- Seals the round gate of a DN100 vacuum valve against a flat steel seat.
- Datum: gate axis and the gate's sealing-side face. The gate has a groove from 102 to 110 mm in diameter, 2 mm deep.
- The seat is a flat ring from 101 to 120 mm in diameter. With the valve shut it stops 0.3 mm from the gate's face.
- The gate approaches squarely, without sliding, and must pass the seat freely when drawn back 1.5 mm.
- Pressure: vacuum on one side and up to 1.6 bar absolute on the other, either way round.
- Bake-out at 200 °C, or up to 250 °C with the gate open; 40,000 closures.
- The seal must not lift out when the gate leaves the seat, or trap gas beneath it.
- 1,000 a year.

FKM stands 200 °C lastingly, but 250 °C only for some hundreds of hours in all, which the hottest bake-outs use up. It gives off little gas once baked. The ring is moulded and vulcanised directly in the gate's groove, so it can't pull out and no gas is trapped beneath.

A narrow bead does the sealing. It is 1.8 mm wide and stands 1 mm above the gate's face, on a centre line 106 mm in diameter. The seat stops 0.3 mm away, so the bead is squeezed 0.7 mm of its full 3 mm height, or 23%. Drawn back 1.5 mm, it clears the seat by 0.8 mm.

Rubber keeps its volume, so the bead needs room to bulge. A foot 0.9 mm high fills the groove's full 4 mm width for bonding. Above it, 1.1 mm stays open on each side of the bead, 2.4 mm² in all, for the roughly 1 mm² pushed down.

The tip has 0.8 mm radii, which keep corners off the seat.

The part in CadQuery (millimetres):

```python
"""Gate seal."""

import cadquery as cq

SEAL_D, SEAL_W, SEAL_DEPTH, SEAL_FOOT, BEAD_W, BEAD_H = 106, 4, 2, 0.9, 1.8, 1

foot = (
    cq.Workplane("XY", origin=(0, 0, SEAL_DEPTH))
    .circle((SEAL_D + SEAL_W) / 2)
    .circle((SEAL_D - SEAL_W) / 2)
    .extrude(-SEAL_FOOT)
)

bead = (
    cq.Workplane("XY", origin=(0, 0, SEAL_DEPTH))
    .circle((SEAL_D + BEAD_W) / 2)
    .circle((SEAL_D - BEAD_W) / 2)
    .extrude(-(SEAL_DEPTH + BEAD_H))
    .faces("<Z")
    .edges()
    .fillet(BEAD_W / 2 - 0.1)
)

result = foot.union(bead)
```
